A mower's tail rests on two casters, and each swivels and drops 8 mm in one of these when the machine is lifted; 300,000 a year. Heights count from the tub's underside: above it is a blind pocket 23.6 mm across at the mouth, narrowing 1° a side to its roof at 59.5 mm, with holes for two 3.9 mm screws 27 mm either side. The 8 mm steel stem carries a 12 mm collar whose top pushes up at +14, and a clip that stands at +53 and must land after the 8 mm drop. The fork's 15 mm hub reaches up to +12 and its shoulders swing round at -5. Expect 50 N upward and 33 N sideways at the wheel's axle, 50 mm below the tub and 20 mm behind the stem, with grit and water and no grease.

Steel turning in acetal runs dry and wet without grease, and a moulded bush brings its own flange, so no metal sleeve is needed.

The bore runs from the collar's thrust face at +14 up to +45, where the clip lands after 8 mm. Those 31 mm resist the tilt: (33 N x 95 + 50 N x 20) / 31 puts about 130 N on the lower end. Two mould pins meet in the middle of the bore, so it is 8.2 mm there and 8.5 at the ends. That lets the stem lean slightly, which a caster forgives.

Below the thrust face a 17.4 mm recess swallows the fork's hub and keeps the caster short. The body fills the pocket with 0.17 mm to spare a side. Above it a slimmer neck with four ribs reaches to within 0.25 mm of the pocket's wall, which backs it when it bends, without a thick lump of plastic.

The flange is a 4 mm diamond, just 1 mm clear of the turning fork.

CAD program (OpenSCAD, mm):

```openscad
// Caster bush. Its z counts from the ground, along the stem's axis; the tub's underside lies at z = 88.

$fn = 96;
eps = 0.01;

WALL = 3.0;
DRAFT = 1.0;
FINE_DRAFT = 0.6;  // on the neck
PIN_DRAFT = 0.55;  // in the bore
SIDES = [-1, 1];
BIG_CLEAR = 4.4;
TUB_Z = 88;
FORK_HUB_Z = 100;
STEM_D = 8;
STEM_COLLAR_H = 2;
BUSH_FLANGE_T = 4;
BUSH_TOP_Z = 133;
BUSH_SCREW_Y = 27;
DOME_R = 11.8;
BUSH_WAIST_Z = 117;

under = TUB_Z - BUSH_FLANGE_T;
thrust = FORK_HUB_Z + STEM_COLLAR_H;

function slope(angle) = tan(angle);

// A round boss along z, d across at its root and narrower at its tip.
module post(d, root, tip, draft = DRAFT) {
    h = tip - root;
    translate([0, 0, root])
        cylinder(h = h, r1 = d / 2, r2 = d / 2 - h * slope(draft));
}

// A rectangle along z, of that size at its root.
module pad(length, width, root, tip, draft = DRAFT) {
    h = tip - root;
    inset = 2 * h * slope(draft);
    translate([0, 0, root])
        linear_extrude(height = h, scale = [1 - inset / length, 1 - inset / width])
            square([length, width], center = true);
}

// A diamond with rounded corners, full size at the tub and narrower below.
module flange(x = 17, y = BUSH_SCREW_Y + 15, radius = 5.5) {
    edge = norm([x, y]);
    cx = x - radius * edge / y;
    cy = y - radius * edge / x;
    hull()
        for (p = [[cx, 0], [0, cy], [-cx, 0], [0, -cy]])
            translate([p[0], p[1], under])
                cylinder(h = BUSH_FLANGE_T, r1 = radius - BUSH_FLANGE_T * slope(DRAFT), r2 = radius);
}

// The thrust pocket, then a moulded bore, narrowest where its two pins meet and wider toward its ends.
module bore(pocket_d = 17.4, d = STEM_D + 0.2) {
    top_r = d / 2 + (BUSH_TOP_Z - BUSH_WAIST_Z) * slope(PIN_DRAFT);
    rotate_extrude()
        polygon([
            [0, under - eps],
            [pocket_d / 2, under - eps],
            [pocket_d / 2, under],
            [pocket_d / 2 - (thrust - under) * slope(DRAFT), thrust],
            [d / 2 + (BUSH_WAIST_Z - thrust) * slope(PIN_DRAFT), thrust],
            [d / 2, BUSH_WAIST_Z],
            [top_r, BUSH_TOP_Z],
            [top_r, BUSH_TOP_Z + eps],
            [0, BUSH_TOP_Z + eps]
        ]);
}

module screw_hole(d = BIG_CLEAR + 0.1) {
    translate([0, 0, under - eps])
        cylinder(h = BUSH_FLANGE_T + 2 * eps, r1 = d / 2 - BUSH_FLANGE_T * slope(DRAFT), r2 = d / 2);
}

difference() {
    union() {
        flange();
        post(2 * DOME_R - 0.3, TUB_Z - 1, thrust + WALL);
        post(14.4, thrust + 1, BUSH_TOP_Z, FINE_DRAFT);
        for (a = [0 : 90 : 270])
            rotate([0, 0, a])
                translate([(6 + DOME_R - 0.5) / 2, 0, 0])
                    pad(DOME_R - 0.5 - 6, 2.2, thrust + 1, BUSH_TOP_Z - 3);
    }
    bore();
    for (side = SIDES)
        translate([0, side * BUSH_SCREW_Y, 0])
            screw_hole();
}
```
